This piece holds a sample tube and a glass sensor under a hand-held measuring head. The sensor breaks now and then, so the two are replaced together; 250 a year for new instruments.

Datum: the tube's axis and the head plate's underside, z up, in mm. The plate is 4 thick, with a 10 mm bore and, from below, a 20.4 recess 2 deep. M2 screws come from above at (±5.5, -5.5). A rotating part turns above z 6.2.

The tube, 9.0 bore with a 13 mm rim, is pushed on from below by hand and must stop with its rim at z 0. An O-ring, 6.5 x 1.5, should hold it with 5 to 15 N. The sensor, 1.6 in diameter, is bonded in at x 0.5 and hangs into the sample. A 0.6 mm stirring wire, put in from below, spins at x −1.7 and mustn't rub on this part. Vapour, detergent and ethanol reach it.

It sits over the sample and is rinsed with detergent, so I take 316 stainless, turned from bar and passivated.

A 20 mm shoulder, 2 thick, fills the plate's recess flush: the tube's rim stops on it at z 0, and that fixes the sensor's depth. Above it a 9.96 mm seat centres the piece in the 10 mm bore. Both M2 threads lie on the same side of the axis, so it fits only one way round and the wire's hole always lands under its drive.

The nose is 8.7 in diameter and 16 long, to guide the tube straight. The O-ring's groove is 6.35 at its root. In a 9 mm bore that leaves 1.325 for the 1.5 cord, a squeeze of 12%.

From below, the nose is bored 6.5 for 9 mm, so the small holes, 1.7 for the sensor and 1.5 for the wire, are drilled through 11 mm instead of 20. The bore stops 1.5 short of the groove; if it ran on under the groove, it would break through the root.

The model, in CadQuery:

```python
"""Tube adapter. With the probe bonded in, it is one spare part, held by two screws."""

import cadquery as cq


def grid(xs, ys):
    return [(x, y) for y in ys for x in xs]


def both(half, middle=0):
    return (middle - half, middle + half)


M2 = 2
BASE_T = 4
ADAPTER_SEAT = 10
SEAT_PLAY = 0.04
SHOULDER_D = 20
SHOULDER_T = 2
ADAPTER_SCREWS = grid(both(5.5), [-5.5])  # fit one way only, with the wire's hole under the motor
NOSE_D, NOSE_L, NOSE_BORE, NOSE_HOLLOW = 8.7, 16, 6.5, 9  # guides the 9 mm bore of a 1.5 ml microtube
GROOVE_D, GROOVE_Z, GROOVE_W = 6.35, -4.5, 2  # the tube squeezes the O-ring by 12%
NOSE_LEAD = (0.5, 1.2)
SEAT_LEAD = (0.3, 0.5)
PROBE_X = 0.5
PROBE_HOLE = 1.7
WIRE_X = -1.7
WIRE_HOLE = 1.5


def turned(*points):
    return cq.Workplane("XZ").polyline(points).close().revolve(360, (0, 0, 0), (0, 1, 0))


seat, shoulder, nose, root = (ADAPTER_SEAT - SEAT_PLAY) / 2, SHOULDER_D / 2, NOSE_D / 2, GROOVE_D / 2
low, high = both(GROOVE_W / 2, GROOVE_Z)
adapter = turned((0, -NOSE_L), (nose - NOSE_LEAD[0], -NOSE_L), (nose, NOSE_LEAD[1] - NOSE_L), (nose, low), (root, low), (root, high), (nose, high), (nose, 0),
                 (shoulder, 0), (shoulder, SHOULDER_T), (seat, SHOULDER_T), (seat, BASE_T - SEAT_LEAD[1]), (seat - SEAT_LEAD[0], BASE_T), (0, BASE_T))
adapter = adapter.cut(cq.Workplane("XY", origin=(0, 0, -NOSE_L)).circle(NOSE_BORE / 2).extrude(NOSE_HOLLOW))
top = cq.Workplane("XY", origin=(0, 0, BASE_T))
for places, d in (([(PROBE_X, 0)], PROBE_HOLE), ([(WIRE_X, 0)], WIRE_HOLE), (ADAPTER_SCREWS, M2)):
    adapter = adapter.copyWorkplane(top).pushPoints(places).hole(d)

result = adapter
```
